The outlet tube forms the jet that carries 950 kHz sound to a wafer. Datum: the rear face of the retainer that holds it, with forward along the jet.

- Flow 1 to 1.5 L/min of water or dilute ammonia-peroxide at up to 2 bar; jet at most 5 mm across, leaving at 1 m/s or more.
- Retainer: bore 7.2 mm, reaching 12.5 forward. The outlet must stand clear of it.
- Body pocket behind the datum: 11.6 mm across, 3.2 deep, opening into a 6 mm throat fed by a cone of 15° half angle.
- Seal: O-ring 8 × 1.5 on the pocket floor, squeezed to 1.2.
- The sound should meet no step on its way out.
- No metal or particles may reach the liquid.
- 300 a year.

Quartz glass is clean, hard and proof against both liquids. A flange is flame-formed on tube in a glass lathe; the piece is then annealed, and its ends and flange are ground. Ground quartz sheds grains, so the piece is last etched briefly in dilute hydrofluoric acid and rinsed in pure water.

A 4 mm bore gives 1.3 to 2.0 m/s over the flow range. At its mouth the bore flares to 6 mm at the same 15° half angle, so the cone runs on into the glass. The 7 mm outside leaves an even 1.5 mm wall and slides into the retainer.

The flange is 11 mm across and 2 mm thick, which leaves exactly 1.2 mm for the O-ring. An 8 mm stub centres that ring and ends 0.2 mm short of the pocket floor, so the glass never meets the body end on. The tube runs 17.5 mm forward, 5 mm past the retainer, to a square end.

CAD program (CadQuery, mm):

```python
"""Nozzle. Z = 0 is the retainer's rear face; +Z runs backward, against the jet."""

from math import radians, tan
import cadquery as cq

THROAT_D = 6
TAPER = 15
NOZZLE_D, NOZZLE_BORE, NOZZLE_OUT = 7, 4, 9.5  # 1.3 to 2 m/s at 1 to 1.5 L/min
RETAINER_L = 8
FLANGE_D = 11
FLANGE_T = 2
STUB_D, STUB_L = 8, 1  # carries the nozzle's O-ring
FLARE_L = (THROAT_D - NOZZLE_BORE) / 2 / tan(radians(TAPER))  # the cone runs on into the quartz

tip, mouth = -RETAINER_L - NOZZLE_OUT, FLANGE_T + STUB_L
result = (
    cq.Workplane("XZ")
    .moveTo(NOZZLE_BORE / 2, tip)
    .lineTo(NOZZLE_D / 2, tip)
    .lineTo(NOZZLE_D / 2, 0)
    .lineTo(FLANGE_D / 2, 0)
    .lineTo(FLANGE_D / 2, FLANGE_T)
    .lineTo(STUB_D / 2, FLANGE_T)
    .lineTo(STUB_D / 2, mouth)
    .lineTo(THROAT_D / 2, mouth)
    .lineTo(NOZZLE_BORE / 2, mouth - FLARE_L)
    .close()
    .revolve(360, (0, 0, 0), (0, 1, 0))
)
```
